- One end of an adjustable link that presses a drone's folding arm shut. Datum: the axis of its pin, with X along the link.
- The pin is 6 mm in diameter and sits in two lugs 11 mm apart. The piece turns on it whenever the arm folds.
- A stud on the X axis sets the link's length. Its M6 end is 16 mm long and starts at X = 32; a 3.2 mm locknut on it must bear on this piece.
- From X = 10 onward, a lever's web passes to one side of the X axis, 8.8 mm from it at the nearest.
- Load: 300 N of compression from rotor torque, plus the preload set with the stud.
- It meets pesticide and daily hosing.
- 160,000 a year.

The load is small for steel: 300 N on a 6 × 10 mm bearing is 5 MPa. The pin and the thread set the size instead. The eye is 10 mm thick, to turn freely between the lugs, and 12.4 mm across, which leaves about 3 mm round a reamed 6.03 mm bore. A 9.4 mm shank runs out to X = 24, so the stud engages 8 mm of thread and the locknut has room before the hexagon. The shank clears the lever's web by 4.1 mm.

At 160,000 a year I forge it in 42CrMo4, parted across the middle of the eye. The eye's flanks taper both ways from that line, and the shank's end, forged out to X = 25, leans 5 degrees each way. Left as forged, that end gives the locknut no flat seat: it bears on a ridge that stands 0.4 mm proud, and can work loose. So a cut faces the end square to the M6 hole at X = 24, which is 0.6 mm below its lowest edges, so that a forging that comes out short is faced all over too. Only the bore, the M6 hole and this face are cut, in one jig. The hole's point stops 5 mm short of the pin. Zinc plating guards against the wet.

The model, in FreeCAD:

```python
"""Foot eye."""

import FreeCAD as App
import Part
from FreeCAD import Vector

PITCH = {3: 0.5, 4: 0.7, 5: 0.8, 6: 1.0, 8: 1.25, 10: 1.0, 12: 1.0, 16: 1.5, 18: 1.0, 108: 3.0}  # fine threads from M10 up
X = Vector(1, 0, 0)
Z = Vector(0, 0, 1)
LATCH_PIN = 6

EYE_L, EYE_FACE = 25, 24  # the shank's end as forged, and as faced for the locknut


def eye_holes(d):
    pin = Part.makeCylinder((LATCH_PIN + 0.03) / 2, 10, Vector(0, 0, 5), -Z)

    r, depth = d / 2, 13
    deep = depth + 2 * PITCH[d] + 0.3 * d  # how deep the drill's point goes
    core = r - PITCH[d] / 2
    point = 0.6 * core
    mouth = Vector(EYE_L, 0, 0)
    return [
        pin,
        Part.makeCylinder(r, depth, mouth, -X),
        Part.makeCylinder(core, deep - point, mouth, -X),
        Part.makeCone(core, 0, point, mouth - X * (deep - point), -X),
    ]


def eye_forging():
    shank = Part.makeCylinder(9.4 / 2, EYE_FACE, Vector(0, 0, 0), X)  # ends at the locknut's seat

    lower = Part.makeCone(5.6, 6.2, 5, Vector(0, 0, -5), Z)
    upper = Part.makeCone(6.2, 5.6, 5, Vector(0, 0, 0), Z)
    head = lower.fuse(upper).removeSplitter()
    rims = [e for e in head.Edges if abs(abs(e.CenterOfMass.z) - 5) < 1e-4]
    head = head.makeFillet(1.5, rims)
    head.rotate(Vector(0, 0, 0), Z, 90)
    return head.fuse(shank).removeSplitter()


d = 6

eye = eye_forging()
for hole in eye_holes(d):
    eye = eye.cut(hole)

result = eye.removeSplitter()
Part.show(result)
```
